We need the large gear of a spur pair that turns a robot's base. It sits on the hollow input shaft of a reducer. Heights count from that shaft's end face, up.

- Input shaft: 112 mm outside, 80 mm bore, six M8 threads 16 deep on a 96 mm circle.
- Pinion: 28 teeth, module 2, 20°, its axis 176 mm away, teeth from −4 to +22.
- A lip seal 70 × 80 × 8 sits in the wheel from +3 to +11, and runs on a fixed tube.
- Room: 308 mm across, from −14 to +26.

The motor peaks at 60 N·m on the pinion, in both directions, and the wheel turns at up to 570 rpm in semi-fluid grease. We build 400 a year.

The centre distance sets the tooth count: 2 × 176 / 2 − 28 = 148. The tips then measure 300 mm and clear the chamber by 4 mm all round.

At peak the teeth carry 60 / 0.028 = 2,140 N, always reversing, so the wheel is 16MnCr5, hobbed and case-hardened. The teeth are 24 mm wide, from −4 to +20, and lie wholly within the pinion's. Each is thinned by 0.12 mm for backlash.

Only the rim needs that width. Inside it the disc is dished to +12, which leaves room for the screws' heads under the ceiling and still holds the whole seal in the 80 mm bore. A recess 4 mm deep fits over the shaft's 112 mm with 0.04 mm play and centres the wheel; it is ground after hardening. Six M8 pass the 317 N·m by friction, 1.1 kN each.

CAD program (build123d, mm):

```python
"""Centre wheel. The input shaft's end face is at z = 482."""

import math
from collections import namedtuple
from build123d import *

WAY = {"+X": Vector(1, 0, 0), "-X": Vector(-1, 0, 0), "+Y": Vector(0, 1, 0), "-Y": Vector(0, -1, 0), "+Z": Vector(0, 0, 1), "-Z": Vector(0, 0, -1)}
CLEAR = {3: 3.4, 4: 4.5, 5: 5.5, 6: 6.6, 8: 9, 10: 11, 12: 13.5, 16: 17.5, 24: 25}
SINK = {6: 11, 8: 15, 10: 18, 12: 20, 16: 26}  # counterbores
POINT = 0.3  # length of a drill's point, in diameters
Holes = namedtuple("Holes", "points out d deep blind tap tap_deep sink_d sink_deep reamed pitch cone", defaults=(False, 0, 0, 0, 0, False, 0, 0))


def sin(degrees):
    return math.sin(math.radians(degrees))


def cos(degrees):
    return math.cos(math.radians(degrees))


def polar(r, angle, at=(0, 0)):
    return at[0] + r * cos(angle), at[1] + r * sin(angle)


def circle_of(r, n, at=(0, 0), start=None):
    """A bolt circle; it straddles +x unless it has a start."""
    return [polar(r, (180 / n if start is None else start) + 360 * k / n, at) for k in range(n)]


def spot(face, level, at):
    """A point on a face: (y, z) on an X face, (x, z) on a Y face, (x, y) on a Z face."""
    u, v = at
    return Vector({"X": (level, u, v), "Y": (u, level, v), "Z": (u, v, level)}[face[1]])


def on(face, level, places):
    return [spot(face, level, at) for at in places], WAY[face]


def cleared(where, m, deep, sunk=0):
    """Through holes for screws of size m, counterbored if sunk."""
    return Holes(*where, CLEAR[m], deep, sink_d=SINK[m] if sunk else 0, sink_deep=sunk)


def hole(h):
    """One hole of a pattern, down from z = 0."""
    steps = [(d, deep) for d, deep in ((h.sink_d, h.sink_deep), (h.tap, h.tap_deep), (h.d, h.deep)) if d]
    line, z = [(0, 0)], 0
    for d, deep in steps:
        if deep > z:
            line += [(d / 2, -z), (d / 2, -deep)]
            z = deep
    if h.cone:
        line[1:2] = [(h.cone / 2, 0), (h.d / 2, (h.d - h.cone) / 2)]
    return revolved(line + [(0, -z - POINT * h.d * h.blind)])


def drill(*patterns):
    add([Plane(p, z_dir=h.out).location * one for h in patterns for one in [hole(h)] for p in h.points], mode=Mode.SUBTRACT)


def outline(points, plane=Plane.XY):
    """A flat face from its corners; a third number rounds that corner."""
    face = Face(Wire.make_polygon([p[:2] for p in points]))
    for p in points:
        if len(p) > 2:
            face = face.fillet_2d(p[2], [face.vertices().sort_by_distance(p[:2])[0]])
    return plane * face


def revolved(profile):
    return Solid.revolve(outline(profile, Plane.XZ), 360, Axis.Z)


def broken(profile, edge=0.5):
    """A turned profile (r, z) with its square outside corners chamfered."""
    turn = math.copysign(1, sum(a[0] * b[1] - b[0] * a[1] for a, b in zip(profile, profile[1:] + profile[:1])))
    line = []
    for a, b, c in zip(profile[-1:] + profile[:-1], profile, profile[1:] + profile[:1]):
        u, v = Vector(b) - Vector(a), Vector(c) - Vector(b)
        if b[0] and u.normalized().cross(v.normalized()).Z * turn > 0.99999 and min(u.length, v.length) > 2.4 * edge:
            line += [tuple(Vector(b) - u.normalized() * edge)[:2], tuple(Vector(b) + v.normalized() * edge)[:2]]
        else:
            line.append(b)
    return line


def turn(profile, edge=0.5):
    add(revolved(broken(profile, edge)))


def flank(module, teeth, play, heights):
    """Half a tooth's angle at heights over the pitch circle; involute of 20 degrees."""
    r = module * teeth / 2
    roll = lambda a: math.tan(a) - a
    return [math.degrees((math.pi * module / 2 - play) / 2 / r + roll(math.radians(20)) - roll(math.acos(min(r * cos(20) / (r + h), 1)))) for h in heights]


def spur(module, teeth, play):
    r = module * teeth / 2
    heights = [-1.25 * module, max(r * cos(20) - r, -1.2 * module), -0.2 * module, module]
    half, edges = flank(module, teeth, play, heights), []
    for k in range(teeth):
        mid = 360 * k / teeth
        up, down = ([polar(r + h, mid + s * a) for h, a in zip(heights, half)] for s in (-1, 1))
        edges += [Edge.make_line(*up[:2]), Edge.make_three_point_arc(*up[1:]), Edge.make_three_point_arc(up[3], polar(r + module, mid), down[3]), Edge.make_three_point_arc(*down[:0:-1]),
                  Edge.make_line(down[1], down[0]), Edge.make_line(down[0], polar(r + heights[0], mid + 360 / teeth - half[0]))]
    return Face(Wire(edges))


MODULE, WHEEL_TEETH, PINION_TEETH, GEAR_PLAY = 2, 148, 28, 0.12
WHEEL_Z, WHEEL_BOLTS, A1_INPUT = (478, 502), circle_of(48, 6), (112, 80, 482)  # the reducer's hollow input: outside, bore, top
WHEEL_TIP, PINION_TIP = (MODULE * (teeth / 2 + 1) for teeth in (WHEEL_TEETH, PINION_TEETH))
WHEEL = [(A1_INPUT[1] / 2, A1_INPUT[2]), (A1_INPUT[0] / 2 + 0.02, A1_INPUT[2]), (A1_INPUT[0] / 2 + 0.02, WHEEL_Z[0]), (WHEEL_TIP, WHEEL_Z[0]), (WHEEL_TIP, WHEEL_Z[1]), (134, WHEEL_Z[1]), (128, 494), (A1_INPUT[1] / 2, 494)]
WHEEL_HOLES = [cleared(on("+Z", 494, WHEEL_BOLTS), 8, 494 - A1_INPUT[2])]

with BuildPart() as wheel:
    turn(WHEEL)
    extrude(Pos(0, 0, WHEEL_Z[0]) * spur(MODULE, WHEEL_TEETH, GEAR_PLAY), WHEEL_Z[1] - WHEEL_Z[0], mode=Mode.INTERSECT)
    drill(*WHEEL_HOLES)

result = wheel.part
```
